A flexible ball bearing must be held oval on a motor shaft. Two identical pieces do this, put in from either side and meeting at the bearing's middle plane. Design that piece; we use 6,000 a year.

When round, the bearing is 48 mm in the bore and 9.7 mm wide, and its inner ring is 1.5 mm thick. It has to be pushed out 0.75 mm on one axis and drawn in as much on the other, and kept from sliding off. The toothed plastic rings around it vary from lot to lot, so the oval must be adjustable in production to within 0.02 mm.

The shaft is 21.98 mm across. Its key, 3 mm wide, reaches 12.2 mm from the axis and lies on the long axis. The neighbours on the shaft touch the pair 5.95 mm from the middle plane on each side, with 40 N. Torque peaks near 0.6 N m.

Changing the oval for each lot rules out a moulded final size. I mould the piece in glass-filled PBT with stock on the oval and in the bore, then mill both in one holding. A new lot of rings needs only new numbers in the milling.

The oval measures 24.76 by 23.26 mm in radius: half the bearing's bore, plus and minus 0.75, with 0.01 mm of press. It narrows toward the middle plane, to start the bearing. At the outer end a shoulder stands 1.3 mm proud, so it holds the inner ring, which is 1.5 mm thick, and stays clear of the balls.

A solid block would shrink unevenly. I hollow it from the middle plane and leave a rim of 2.4 mm, a hub, an end plate of 1.75 mm and twelve ribs 1.6 mm thick, which back the rim all round. The keyway lies on the long axis and leaves 1.7 mm of hub.

The part in FreeCAD (millimetres):

```python
"""Wave generator half. Half of the oval cam: two are pressed into the flexible bearing, meet on z = 0 and hold it between their shoulders."""

import math
import FreeCAD as App
import Part
from FreeCAD import Vector

DRAFT = 1
SHUT_DRAFT = 3  # on the shoulder's edge
LEAD_IN = 0.4
ROOT_R = 0.5  # at the floors of moulded pockets
WAVE = 0.75  # the cam pushes bearing and flexspline out by this; it is milled to suit each lot of rings, within 0.02
FLEX_BEARING = (48, 63, 9.7)
CAM_PRESS = 0.01  # a side, in the flexible bearing
CAM_R = FLEX_BEARING[0] / 2 + CAM_PRESS
GENERATOR_H, GENERATOR_PLATE, GENERATOR_SHOULDER = 11.9, 1.75, 1.3
GENERATOR_HUB_R, GENERATOR_RIM_T, GENERATOR_RIB, GENERATOR_RIBS = 14.2, 2.4, 1.6, 12
POCKET_R = 0.7  # at the upright corners of the pockets
HUB_BORE_R = 11
KEY_W = 3
KEYWAY_R = 12.4


def lean(height, angle=DRAFT):
    return height * math.tan(math.radians(angle))


def oval(radius, z):
    return Part.Wire(Part.Ellipse(Vector(0, 0, z), radius + WAVE, radius - WAVE).toShape())


def rim_normal(t):
    radius = CAM_R - GENERATOR_RIM_T
    return Vector((radius - WAVE) * math.cos(t), (radius + WAVE) * math.sin(t), 0).normalize()


def rim_point(t, inset):
    """Point on the inside of the rim, moved inwards by inset."""
    radius = CAM_R - GENERATOR_RIM_T
    point = Vector((radius + WAVE) * math.cos(t), (radius - WAVE) * math.sin(t), 0)
    return point - rim_normal(t) * inset


def rim_corner(angle, across):
    """Ellipse parameter where the corner between a rib and the rim meets the rim."""
    side = 1 if across.dot(Vector(-math.sin(angle), math.cos(angle), 0)) > 0 else -1
    near, far = angle, angle + side * math.pi / GENERATOR_RIBS
    for _ in range(50):
        middle = (near + far) / 2
        if rim_point(middle, POCKET_R).dot(across) < GENERATOR_RIB / 2 + POCKET_R:
            near = middle
        else:
            far = middle
    return (near + far) / 2


def corner(centre, start, end, radius):
    middle = (start + end).normalize()
    return Part.Arc(centre + start * radius, centre + middle * radius, centre + end * radius).toShape()


def pocket_outline(number, inset, z):
    """Outline between two ribs, the hub and the rim, with every side moved inwards by inset."""
    a0 = 2 * math.pi * number / GENERATOR_RIBS
    a1 = 2 * math.pi * (number + 1) / GENERATOR_RIBS
    along0, along1 = Vector(math.cos(a0), math.sin(a0), 0), Vector(math.cos(a1), math.sin(a1), 0)
    # from each rib into the pocket
    across0, across1 = Vector(-math.sin(a0), math.cos(a0), 0), Vector(math.sin(a1), -math.cos(a1), 0)
    radius = POCKET_R - inset

    # centres of the corners
    t0, t1 = rim_corner(a0, across0), rim_corner(a1, across1)
    rim0, rim1 = rim_point(t0, POCKET_R), rim_point(t1, POCKET_R)
    off = GENERATOR_RIB / 2 + POCKET_R
    out = math.sqrt((GENERATOR_HUB_R + POCKET_R) ** 2 - off**2)
    hub0, hub1 = along0 * out + across0 * off, along1 * out + across1 * off
    inward0, inward1 = (hub0 * -1).normalize(), (hub1 * -1).normalize()

    steps = 12
    points = [rim_point(t0 + (t1 - t0) * i / steps, inset) for i in range(steps + 1)]
    n0, n1 = rim_normal(t0), rim_normal(t1)
    rim = Part.BSplineCurve()
    rim.interpolate(
        Points=points,
        InitialTangent=Vector(-n0.y, n0.x, 0),
        FinalTangent=Vector(-n1.y, n1.x, 0),
    )
    middle = (a0 + a1) / 2
    hub_middle = Vector(math.cos(middle), math.sin(middle), 0) * (GENERATOR_HUB_R + inset)

    outline = Part.Wire([
        Part.LineSegment(hub0 - across0 * radius, rim0 - across0 * radius).toShape(),
        corner(rim0, across0 * -1, n0, radius),
        rim.toShape(),
        corner(rim1, n1, across1 * -1, radius),
        Part.LineSegment(rim1 - across1 * radius, hub1 - across1 * radius).toShape(),
        corner(hub1, across1 * -1, inward1, radius),
        Part.Arc(hub1 + inward1 * radius, hub_middle, hub0 + inward0 * radius).toShape(),
        corner(hub0, inward0, across0 * -1, radius),
    ])
    return outline.translated(Vector(0, 0, z))


def keyway_outline(grow, z):
    x0, x1, y = -grow, KEYWAY_R + grow, (KEY_W + 0.02) / 2 + grow
    return Part.makePolygon([Vector(x0, -y, z), Vector(x1, -y, z), Vector(x1, y, z), Vector(x0, y, z), Vector(x0, -y, z)])


top, seat_z, shoulder = GENERATOR_H / 2, FLEX_BEARING[2] / 2, CAM_R + GENERATOR_SHOULDER
inside = top - GENERATOR_PLATE

cam = Part.makeLoft([oval(CAM_R - 2 * LEAD_IN, 0), oval(CAM_R, 2 * LEAD_IN), oval(CAM_R, seat_z)], True, True)
flange = Part.makeLoft([oval(shoulder, seat_z), oval(shoulder + lean(top - seat_z, SHUT_DRAFT), top)], True, True)
half = cam.fuse(flange)

pockets = []
for number in range(GENERATOR_RIBS):
    pocket = Part.makeLoft([pocket_outline(number, 0, 0), pocket_outline(number, lean(inside), inside)], True, True)
    floor_edges = [e for e in pocket.Edges if e.CenterOfMass.z > inside - 0.01]
    pockets.append(pocket.makeFillet(ROOT_R, floor_edges))
half = half.cut(pockets)

half = half.cut(Part.makeCylinder(HUB_BORE_R, top + 2, Vector(0, 0, -1)))
keyway = Part.makeLoft([keyway_outline(0, 0), keyway_outline(lean(top, 0.5), top)], True)
half = half.cut(keyway)

result = half
Part.show(result)
```
